- Two per robot, 60,000 a year: the eye of a floating pool robot, one in each bow.
- It closes a slot in the hull's bow, 58 mm tall and 20 mm wide with round ends, through a 2.5 mm wall. Datum: the slot's middle on the outer face.
- Flat area round the slot: 30 mm wide, 70 mm tall.
- Behind it sits a sensor board of 16 x 52 mm, its corners rounded to 6 mm, with 2.7 mm holes 3 mm above and 12 mm below the middle. The board's face must stand 7 mm behind the hull's outer face.
- Between window and board a black baffle, 6.8 mm high, keeps the emitters' light off the detectors. It is held by two rings of 5 mm bore, in line with the board's holes.
- Infrared light of 850 nm passes both ways, 19.5 and 11 mm above the middle and 20 mm below it. The electronics should not show.
- The waterline crosses it. At 1 m depth the water presses with 10 kPa, about 15 N.
- Window, baffle and board go in together, from outside.

The window has to pass 850 nm yet look dark, so it is moulded in infrared-clear, tinted polycarbonate. A flange of 63 x 25 mm, 1.8 mm thick, lies on the bow and is bonded there. Water pressure pushes it onto its seat.

A ring 3 mm high enters the slot with 0.25 mm of play on each side and centres the window while the bond sets. The ring's wall is 1.4 mm, which leaves 54.7 x 16.7 mm inside, so the board fits within it and the set passes the slot in one piece.

Two posts carry the board at 7 mm. Each has a pilot for a 2.2 mm screw that stops 2.3 mm short of the outer face, so no screw hole reaches the water. The posts stand at 3 and -12 mm, clear of all three light paths.

The part in CadQuery (millimetres):

```python
"""Sensor window. Its flange lies on the hull's bow; +z points into the hull."""

from math import radians, tan
import cadquery as cq

DRAFT = 0.7  # on bosses and ribs
PILOT = {2.2: 1.75, 2.9: 2.3, 3.5: 2.8}  # holes for thread-forming screws
SENSOR_SLOT = (58, 20)
SENSOR_HOLES = [(0, 3), (0, -12)]
SENSOR_STAND = 7


def slope(angle):
    return tan(radians(angle))


def post(at, root, tip, d, draft=DRAFT):
    """A boss or core pin along z, d across at its tip."""
    long = abs(tip - root)
    return cq.Solid.makeCone(
        d / 2 + long * slope(draft), d / 2, long, cq.Vector(*at, root), cq.Vector(0, 0, tip - root)
    )


tall, wide = SENSOR_SLOT
window = cq.Workplane("XY").slot2D(tall + 5, wide + 5, 90).extrude(-1.8, taper=2)
rim = (
    cq.Workplane("XY")
    .slot2D(tall - 0.5, wide - 0.5, 90)
    .extrude(3)
    .cut(cq.Workplane("XY").slot2D(tall - 3.3, wide - 3.3, 90).extrude(3))
)
window = window.union(rim)
for at in SENSOR_HOLES:
    window = window.union(cq.Workplane(obj=post(at, 0, SENSOR_STAND, 4.6)))
for at in SENSOR_HOLES:
    window = window.cut(cq.Workplane(obj=post(at, SENSOR_STAND + 1, 0.5, PILOT[2.2], 0.5)))

result = window
```
